- Sets the axial place of a resolver's rotor on a servo motor's shaft.
- Datum: the rear face of the rear bearing's inner ring. That ring has a 15 mm bore with a 0.6 mm chamfer, and is 21.4 mm across.
- The resolver's rotor starts 10 mm behind the datum. Its end face is 21 mm across, with a 12.7 mm bore.
- The shaft between them is 12.68 mm.
- A nut on the shaft's end clamps bearing ring, spacer and rotor together. Allow for 5 kN.
- The bearing's outer ring and the housing, which has a 27 mm hole here, stand still.
- The rotor may sit up to 0.3 mm from its place, but must not tilt: it runs 0.3 mm from its stator.
- 3,000 a year.

This is a plain ring whose two end faces do the work. It is turned from free-cutting steel bar, with both ends faced, and zinc plated.

The length is 10 mm, as the neighbours need. A tolerance of 0.3 mm is easy, but parallel faces matter, because a tilted ring would bend the clamped shaft and use up the rotor's 0.3 mm gap.

The outside is 19 mm. That stays within the 21.4 mm inner ring, so nothing rubs on the still parts, and leaves 4 mm to the housing's hole. Contact on the bearing runs from 16.2 mm, outside its chamfer, to 18.4 mm, inside the spacer's own 0.3 mm chamfer. That is 60 mm², so 5 kN gives 84 MPa.

The 12.8 mm bore slides freely over the shaft. The spacer doesn't need to centre anything.

The model, in FreeCAD:

```python
"""Resolver spacer."""

import FreeCAD as App
import Part
from FreeCAD import Vector

neck_len = 41.5
housing_len = 120.7
rear_at = neck_len + housing_len
rear_bearing = (15, 35, 11, 21.4)  # 6202
rear_bearing_z = 18
resolver_z = 40
resolver_mounting = 1  # the rotor's face, ahead of the stator's flange; size 21 takes 0.51 to 1.65
spacer_at = rear_at + rear_bearing_z + rear_bearing[2]
spacer_len = rear_at + resolver_z - resolver_mounting - spacer_at
spacer_d, spacer_bore = 19, 12.8


def turned(points):
    """The half section (radius, z) of a round feature."""
    corners = [Vector(r, 0, z) for r, z in points]
    return Part.Face(Part.makePolygon(corners + corners[:1]))


def ring(inside_d, outside_d, z0, z1, inside=0, outside=0):
    """The half section of a ring, with chamfers on its bore and on its outside."""
    a, b = inside_d / 2, outside_d / 2
    points = [(a, z0 + inside), (a + inside, z0), (b - outside, z0), (b, z0 + outside),
              (b, z1 - outside), (b - outside, z1), (a + inside, z1), (a, z1 - inside)]
    return turned(list(dict.fromkeys(points)))


spacer = ring(spacer_bore, spacer_d, 0, spacer_len, 0.3, 0.3).revolve(
    Vector(0, 0, 0), Vector(0, 0, 1), 360)

result = spacer
Part.show(result)
```
